Job: carry a razor blade from below and set its height over a fixed guard.

Heights are from the top of the neck's shoulder, on which this part sits, at the middle setting. The neck brings a 7.4 mm spigot with a 6.1 mm bore, and the joint must pass torque. The blade's underside is bent to a 27.9 mm radius, with its crown at 8.1 mm. Doors press it down between 8.7 and 9.8 mm from the centre line, with 22 N in all.

Between the two lies the guard, 0.8 mm thick. Over the handle its underside is at 2.0 mm; 8.3 mm from the centre line it is at about 4.9 mm. It has four slots, 7.3 to 10.6 mm from the centre line. They start 1.6 mm from mid-length, and their inner parts end at 14.32 mm and are there to stop this part turning. The support moves 0.3 mm up and down. Other parts slide past from 15.2 mm outward. Wet use, 200,000 a year.

The support has to pass through the guard without touching it, so it is a channel with notched arms: C260 brass, 1 mm thick, from a progressive die that pierces, trims, folds and cuts off.

The arms lean out 18 degrees and reach 9.2 mm from the centre line. The blade's arch slopes by asin(8.7 / 28) = 18 degrees there, so the square-cut ends lie flat under it and the load runs straight down the arms.

A notch 4.8 mm wide and 3 mm deep splits each arm into two bars, 11.8 mm long. It clears the 3.2 mm bridge between the guard's slots by 0.8 mm a side, and stays below the guard at the highest setting. The part is 28.4 mm long, so its ends have 0.12 mm in the slots' keys.

The hole for the neck is an octagon, 7.45 mm across flats, into whose corners the spigot is staked.

The part in CadQuery (millimetres):

```python
"""Blade support."""

from math import cos, pi, radians, sin, sqrt, tan
import cadquery as cq

BLADE_T = 0.1
BLADE_R, BLADE_Z = 28, -2.4
SUPPORT_L, SUPPORT_Y, SUPPORT_T, SUPPORT_BEND, BRIDGE_W = 28.4, 9.2, 1, 0.8, 4.8
SUPPORT_Z, BRIDGE_DEPTH, SUPPORT_LEAN = -10.6, 3, 18  # the bars lean out, so that the arched blade lies flat on their ends
SUPPORT_TOP = BLADE_Z - BLADE_R + sqrt((BLADE_R - BLADE_T) ** 2 - SUPPORT_Y ** 2)
SUPPORT_FOOT = SUPPORT_Y - (SUPPORT_TOP - SUPPORT_Z) * tan(radians(SUPPORT_LEAN))
STAKE_PLAY = 0.05
NECK_SPIGOT = 7.4


def polar(r, angle):
    return r * cos(radians(angle)), r * sin(radians(angle))


def mirrored(half):
    """Corners (u, v) of a symmetric outline, from its right half."""
    return half + [(-u, v) for u, v in reversed(half)]


def stake_hole(spigot):
    """An octagon; staking swages the round spigot into its corners, so that the joint carries torque."""
    return [polar((spigot + STAKE_PLAY) / 2 / cos(pi / 8), 45 * (k + 0.5)) for k in range(8)]


top, (out, down) = SUPPORT_TOP - SUPPORT_Z, polar(1, -SUPPORT_LEAN)
inner_foot = SUPPORT_FOOT - SUPPORT_T * tan(radians((90 - SUPPORT_LEAN) / 2))

# the bent sheet, with its inside and outside bends
support = (
    cq.Workplane("YZ", origin=(-SUPPORT_L / 2, 0, 0))
    .polyline(mirrored([
        (inner_foot, SUPPORT_T),
        (SUPPORT_Y - SUPPORT_T * out, top - SUPPORT_T * down),
        (SUPPORT_Y, top),
        (SUPPORT_FOOT, 0),
    ]))
    .close()
    .extrude(SUPPORT_L)
    .edges("|X").edges(">>Z[1]").fillet(SUPPORT_BEND)
    .edges("|X").edges("<Z").fillet(SUPPORT_BEND + SUPPORT_T)
)

# the gap for the guard's bridge, in the end of each arm, between its two bars
bridge = cq.Sketch().rect(BRIDGE_W, 2 * BRIDGE_DEPTH).vertices().fillet(SUPPORT_T / 2)
gap = (
    cq.Workplane(cq.Plane((0, SUPPORT_Y, top), (1, 0, 0), (0, out, down)))
    .workplane(offset=-2 * SUPPORT_T)
    .placeSketch(bridge)
    .extrude(4 * SUPPORT_T)
)
support = support.cut(gap).cut(gap.mirror("XZ"))

hole = cq.Workplane("XY").polyline(stake_hole(NECK_SPIGOT)).close().extrude(SUPPORT_T)
result = support.cut(hole)
```
